On the roof of a robotic lawn mower, a satellite receiver needs a lid that keeps rain and sun off and lets radio signals through; 20,000 are needed a year. The datum is a flat round seat, 139 mm across, with an 88 mm hole in its middle for the receiver: a foam ring 2 mm thick lies on it between radii 65 and 68 and must be pressed to 1.3, and three 4.6 mm holes at radius 57, 120 degrees apart, open on ledges 6.5 mm below it, in wells 11 mm across that a screwdriver reaches only from underneath. The lid also carries the receiver, a board 84 mm across with three 3.2 mm holes at radius 36, 60 degrees off the others, whose upper face lies 3.5 mm below the seat and whose antenna, 40 mm square, stands 8 mm above that face, and it must fit an opening of radius 75 in the outer cover.

Metal would blind the antenna, so the cap is plastic: ASA, which stands sunlight, injection-moulded with a 2.2 mm wall.

- **Seal:** a rib 1.4 mm wide at radius 66.5 runs along the middle of the foam and ends 1.3 mm above the seat. Three bosses, 8.6 mm across, stand on the ledges and fix that height, so the screws can't crush the foam.
- **Rain:** the top is flat to a radius of about 27 and then falls toward the edge. The outer rim, at radius 73, leaves 2 mm to the cover and hangs 0.4 mm below the seat, outside it, so water drips off past the foam.
- **Receiver:** three posts of 6.2 mm take its screws from below. The antenna's top has 3.8 mm of air under the roof.

All screws enter from underneath, so the outside has no holes.

CAD program (CadQuery, mm):

```python
"""Antenna cap, about its own axis; z points up, and the seat lies at z = 296.5."""

import math
import cadquery as cq


def polar(r, angle, x=0, y=0):
    return x + r * math.cos(math.radians(angle)), y + r * math.sin(math.radians(angle))


def lean(height, draft=1):
    return abs(height) * math.tan(math.radians(draft))


PILOT = 3.4
BOSS = 8.6
SMALL_PILOT = 2.3
SMALL_BOSS = 6.2
GASKET_GAP = 1.3
GASKET_W = 3
ANTENNA_R, ANTENNA_SEAT, ANTENNA_TOP = 73, 296.5, 307
ANTENNA_SCREWS = [polar(57, 120 * k + 60) for k in range(3)]
ANTENNA_BOSS_Z, PATCH_Z, PATCH_PCR, ANTENNA_SEAL_R = 290, 293, 36, 68  # the gasket runs outside the screws


def arc_ends(before, corner, after, r):
    """Where the arc of radius r that rounds a corner begins and ends."""
    corner = cq.Vector(*corner)
    u = (cq.Vector(*before) - corner).normalized()
    v = (cq.Vector(*after) - corner).normalized()
    length = r / math.tan(u.getAngle(v) / 2)
    return [(p.x, p.y) for p in (corner + u * length, corner + v * length)]


def turned(profile):
    """A profile (r, z) revolved about z."""
    return cq.Workplane("XZ").polyline(profile).close().revolve(360, (0, 0, 0), (0, 1, 0))


def post(d, z0, z1, draft=0.5):
    """A round post, d across at z0, that grows toward z1 by the draft."""
    return turned([(0, z0), (d / 2, z0), (d / 2 + lean(z1 - z0, draft), z1), (0, z1)])


def pilot(z0, z1, d=PILOT):
    """A cored pilot hole for a thread-forming screw, with a lead-in at its mouth z0."""
    return turned([
        (0, z0 - 1),
        (d / 2 + 0.5, z0 - 1),
        (d / 2 + 0.4, z0),
        (d / 2 + 0.05, z0 + 0.6),
        (d / 2 + 0.05 - lean(z1 - z0, 0.5), z1),
        (0, z1),
    ])


r, rim, top = ANTENNA_R, ANTENNA_SEAT - 0.4, ANTENNA_TOP

edge, shoulder, crown = (r, rim), (r - 0.3, rim + 6), (40, top)
shoulder_arc = arc_ends(edge, shoulder, crown, 2)
crown_arc = arc_ends(shoulder, crown, (0, top), 180)
cap = (
    cq.Workplane("XZ")
    .moveTo(0, rim)
    .lineTo(*edge)
    .lineTo(*shoulder_arc[0])
    .tangentArcPoint(shoulder_arc[1], relative=False)
    .lineTo(*crown_arc[0])
    .tangentArcPoint(crown_arc[1], relative=False)
    .lineTo(0, top)
    .close()
    .revolve(360, (0, 0, 0), (0, 1, 0))
)

shoulder, crown = (r - 2.4, rim + 4), (40, top - 2.2)
crown_arc = arc_ends(shoulder, crown, (0, top - 2.2), 180)
hollow = (
    cq.Workplane("XZ")
    .moveTo(0, rim - 1)
    .lineTo(r - 2.2, rim - 1)
    .lineTo(*shoulder)
    .lineTo(*crown_arc[0])
    .tangentArcPoint(crown_arc[1], relative=False)
    .lineTo(0, top - 2.2)
    .close()
    .revolve(360, (0, 0, 0), (0, 1, 0))
)
cap = cap.cut(hollow)

seal, rib = ANTENNA_SEAL_R - GASKET_W / 2, ANTENNA_SEAT + GASKET_GAP  # a rib presses the gasket
cap = cap.union(turned([(seal - 0.7, rib), (seal + 0.7, rib), (seal + 0.8, rim + 5.5), (seal - 0.8, rim + 5.5)]))

boss = post(BOSS, ANTENNA_BOSS_Z, top - 3.4, 1)
hole = pilot(ANTENNA_BOSS_Z, ANTENNA_BOSS_Z + 11.5)
for x, y in ANTENNA_SCREWS:
    cap = cap.union(boss.translate((x, y, 0))).cut(hole.translate((x, y, 0)))

small_boss = post(SMALL_BOSS, PATCH_Z, top - 1.5, 1)
small_hole = pilot(PATCH_Z, PATCH_Z + 11, SMALL_PILOT)
for x, y in [polar(PATCH_PCR, 120 * k) for k in range(3)]:
    cap = cap.union(small_boss.translate((x, y, 0))).cut(small_hole.translate((x, y, 0)))

result = cap
```
